Wearers of a walking exoskeleton balance on two forearm crutches. This is the lower, sliding part of one.

- It slides in an upper tube of 19.2 mm bore. A 6 mm pin passes through both. The upper tube has eight pin holes, 25 mm apart, the lowest 25 mm above its end.
- The handgrip sits 492 mm above the upper tube's end, and must be set from 880 to 1,020 mm above the lower end of this part.
- A standard rubber tip for 19 mm tube is pushed on below.
- A rubber anti-rattle collar, stretched over the upper tube's end, grips this part just below it.
- Half of a 100 kg wearer and a 26 kg machine rests on it: 618 N.
- It must not wobble at its longest setting.

160 a year, indoors.

The bore and the rubber tip both call for 19 mm outside, which leaves 0.1 mm of play all round. So I use standard drawn tube with a 1.5 mm wall, in 6061-T6.

The pin hole is 570 mm from the lower end. With the eight holes above, the grip stands between 862 and 1,037 mm, which covers the range. The tube goes on 50 mm past the hole, to 620 mm in all, so 75 mm still sit inside the upper tube at the longest setting. That is four diameters. The play still lets the lower end move about 1.5 mm to each side, and the rubber collar takes that up.

The pin bears on two walls of 6 × 1.5 mm: 618 N gives 34 MPa. As a strut 1.04 m long, this tube alone would buckle at about 2.0 kN, three times the load.

It is sawn to length, drilled through in a jig and anodised. One hole here and eight above keep this part the same for every setting.

The part in build123d (millimetres):

```python
"""Crutch leg."""

import math
from build123d import *

CRUTCH_LOWER = (19, 1.5, 620)
CRUTCH_BUTTON = 570
CRUTCH_PIN = 6
X, Y, Z = Vector(1, 0, 0), Vector(0, 1, 0), Vector(0, 0, 1)
ACROSS = {"x": (Plane.YZ, X), "y": (Plane.XZ, Y), "z": (Plane.XY, Z)}


def at(point=(0, 0, 0), z=Z, x=None):
    """The place at a point whose own z (and x) point the given ways."""
    return Plane(point, x_dir=X if x is None and abs(Vector(z).X) < 1e-9 else x, z_dir=z).location


def outline(*corners):
    """A face through corners (u, v) or (u, v, radius)."""
    points, marks = [Vector(*c[:2]) for c in corners], []
    for k, (corner, p) in enumerate(zip(corners, points)):
        back, on = (points[k - 1] - p).normalized(), (points[(k + 1) % len(points)] - p).normalized()
        if len(corner) < 3 or not corner[2]:
            marks.append([p])
            continue
        half, r = math.acos(back.dot(on)) / 2, corner[2]
        marks.append([p + back * (r / math.tan(half)), p + (back + on).normalized() * (r / math.sin(half) - r), p + on * (r / math.tan(half))])
    edges = []
    for mark, following in zip(marks, marks[1:] + marks[:1]):
        if len(mark) == 3:
            edges.append(Edge.make_three_point_arc(*mark))
        if (mark[-1] - following[0]).length > 1e-6:
            edges.append(Edge.make_line(mark[-1], following[0]))
    face = Face(Wire(edges))
    return face if face.normal_at().Z > 0 else -face


def disc(d, u=0, v=0):
    return Face(Wire.make_circle(d / 2, Plane((u, v, 0))))


def pad(faces, axis, start, end, mode=Mode.ADD):
    """Extrudes sketches along an axis: (y, z) along x, (x, z) along y, (x, y) along z."""
    plane, way = ACROSS[axis]
    faces = [f for shape in (faces if isinstance(faces, list) else [faces]) for f in shape.faces()]
    extrude([Pos(way * min(start, end)) * (plane * f) for f in faces], amount=abs(end - start), dir=way, mode=mode)


def cut_round(points, out, section):
    tool = Solid.revolve(Plane.XZ * outline(*section), 360, Axis.Z)
    with Locations(*[at(p, out) for p in points]):
        add(tool, mode=Mode.SUBTRACT)


def holes(points, out, d, depth, lead=0):
    """Holes from points on a face that looks toward out."""
    mouth = [(d / 2 + lead, 0), (d / 2, -lead)] if lead else [(d / 2, 0)]
    cut_round(points, out, [(0, 0), *mouth, (d / 2, -depth), (0, -depth)])


d, wall, length = CRUTCH_LOWER
with BuildPart() as piece:
    pad(disc(d) - disc(d - 2 * wall), "z", 0, length)
    holes([(d / 2, 0, CRUTCH_BUTTON)], X, CRUTCH_PIN + 0.1, d)

result = piece.part
```
